Three rings have to turn about one axis: a bearing's inner ring, a belt pulley and a plate-carrying table. We need the part that lines them up.

Heights count from the bearing's lower face. The bearing ring fills 0 to 15 mm, the pulley 15 to 30 mm and the table 30 to 40 mm. All three have a 35 mm bore. Eight screws elsewhere clamp them together and carry the torque, so this part only centres.

A fixed post 28 mm across stands in the middle and must never be touched. A fitting on that post starts at 48 mm.

Liquid spilt on the table must not run down the hole into the bearing. The table is wiped with 70% ethanol. One per machine, 150 a year.

A thin sleeve through all three bores does the centring, and the same sleeve can act as a dam.

I turn it from aluminium tube, inside and outside. The outside is 34.97 mm, which slides into the 35 mm bores with 0.03 mm of play. The inside is 31 mm, so the fixed post has 1.5 mm of air all round and the wall is still 2 mm thick. With no torque to carry, that is enough.

The length is 44 mm. It starts 1 mm above the bearing's lower face, so it cannot stand proud there, and ends at 45 mm. That puts a 5 mm rim above the table to hold back a spill, with 3 mm left below the fitting on the post. Glue in the table's bore seals the gap there.

The model, in CadQuery:

```python
"""Hub spigot. Its lower end is at z = 0, which lies 1 mm above the bearing's lower face."""

import cadquery as cq

HUB_D = 35
SPIGOT = (HUB_D - 0.03, 31, 44)  # centres pulley and table in the bearing, and stands above the table against spills


def tube(outer, inner, length):
    profile = cq.Workplane("XY").circle(outer / 2)
    if inner:
        profile = profile.circle(inner / 2)
    return profile.extrude(length)


result = tube(*SPIGOT)
```
